The tees on five lines of a gas panel have 12.7 mm branches, but their gauges have 6.35 mm stubs. This adapter joins them.

- Datum: the mouth of the tee's branch, facing the operator.
- Tee side: a twin-ferrule socket for 12.7 mm tube, 12.7 mm deep. Its nut reaches 10.2 mm out from the mouth when tight, and 1.6 mm further before its last 1¼ turns.
- Gauge side: the stub goes 7.9 mm deep. Its front ferrule needs a mouth 8.3 mm wide, narrowing at 20° a side; its nut has a 7/16-20 thread and is 14.29 mm across flats.
- The end of the gauge's stub may stand at most 48 mm out.
- The part must be held still while the gauge's nut is tightened.
- Pressure: 150 mbar absolute to 10 bar, proof 15 bar. The gas is nitrogen, argon, helium or dry air, and hardly flows.
- 300 a year.

One side of this adapter must pass for a tube and the other must be a fitting, so I turn both from one piece of 14.29 mm hexagon bar in 316L, with no joint between.

The tube side is a plain 12.7 mm stub, 24.9 mm long. Of that, 12.7 mm goes into the tee and 10.2 mm lies under the nut. The 2 mm left over lets the nut stand back by the 1.6 mm it needs before it is pulled up. With a 4.8 mm bore the stub's wall is 3.95 mm, so the ferrules can't squeeze it in.

Next come 5 mm of the bar's own hexagon. It is the size of the gauge's nut, so two equal spanners do the job.

The gauge side has a 6.5 mm socket behind the ferrule's cone. The socket's thinnest wall, at the thread's relief, is 1.4 mm: 1.5 × 6.5 / (2 × 1.4) = 3.5 MPa at proof pressure. The gauge's stub ends 17.7 mm in front of the tee.

The model, in OpenSCAD:

```openscad
// Reducer. A 1/2 inch stub with a 1/4 inch tube end, for the gauge.
// z = 0 is the mouth of the gauge's end, 25.6 mm in front of the tee's mouth; Z points to the operator.

$fn = 96;
eps = 0.01;

LARGE_TUBE_D = 12.7;  // 1/2 x 0.035 inch
FERRULE_CONE = 20;
END_RELIEF = 2.3;
LARGE_END_DEPTH = 12.7;

SMALL_END_THREAD_D = 11.11;
SMALL_END_THREAD_P = 1.27;
SMALL_END_NECK = 9.3;
SMALL_END_LENGTH = 8.4;
SMALL_END_SOCKET = 6.5;
SMALL_END_DEPTH = 7.9;
SMALL_END_MOUTH = 8.3;
SMALL_END_BORE = 4.8;
SMALL_END_AF = 14.29;

UNION_TEE_MOUTH = 25.8;
REDUCER_HEXAGON = 5;
REDUCER_MOUTH = 51.4;  // from the tee's centre

tip = UNION_TEE_MOUTH - LARGE_END_DEPTH - REDUCER_MOUTH;
shoulder = -SMALL_END_LENGTH;

// A turned piece, from [diameter, z] pairs.
module turned(points) {
    rotate_extrude()
        polygon([for (p = points) [p[0] / 2, p[1]]]);
}

module barrel(d, z0, z1) {
    translate([0, 0, z0])
        cylinder(d = d, h = z1 - z0);
}

// A hexagon with its corners turned off at 30 degrees.
module hexagon(af, z0, z1) {
    over = 1.2 * af;
    lead = (over - af) / 2 * tan(30);
    intersection() {
        translate([0, 0, z0 - eps])
            cylinder(d = af / cos(30), h = z1 - z0 + 2 * eps, $fn = 6);
        turned([[0, z0], [af - 0.1, z0], [over, z0 + lead],
                [over, z1 - lead], [af - 0.1, z1], [0, z1]]);
    }
}

function cone_d(z) = SMALL_END_MOUTH + 2 * z * tan(FERRULE_CONE);

// The threaded end of a fitting, its neck reaching back to root.
module tube_end(root) {
    relief = END_RELIEF - SMALL_END_LENGTH;
    lead = -0.6 * SMALL_END_THREAD_P;
    turned([[0, root], [SMALL_END_NECK, root], [SMALL_END_NECK, relief],
            [SMALL_END_THREAD_D, relief], [SMALL_END_THREAD_D, lead],
            [SMALL_END_THREAD_D - 1.2 * SMALL_END_THREAD_P, 0], [0, 0]]);
}

// The socket and camming mouth in such an end.
module tube_socket() {
    // where the camming mouth runs out into the socket
    cam_z = (SMALL_END_SOCKET - SMALL_END_MOUTH) / (2 * tan(FERRULE_CONE));
    turned([[0, -SMALL_END_DEPTH], [SMALL_END_SOCKET, -SMALL_END_DEPTH],
            [SMALL_END_SOCKET, cam_z], [cone_d(eps), eps], [0, eps]]);
}

difference() {
    union() {
        barrel(LARGE_TUBE_D, tip, shoulder - REDUCER_HEXAGON + eps);
        hexagon(SMALL_END_AF, shoulder - REDUCER_HEXAGON, shoulder);
        tube_end(shoulder - eps);
    }
    tube_socket();
    barrel(SMALL_END_BORE, tip - eps, -SMALL_END_DEPTH + eps);
}
```
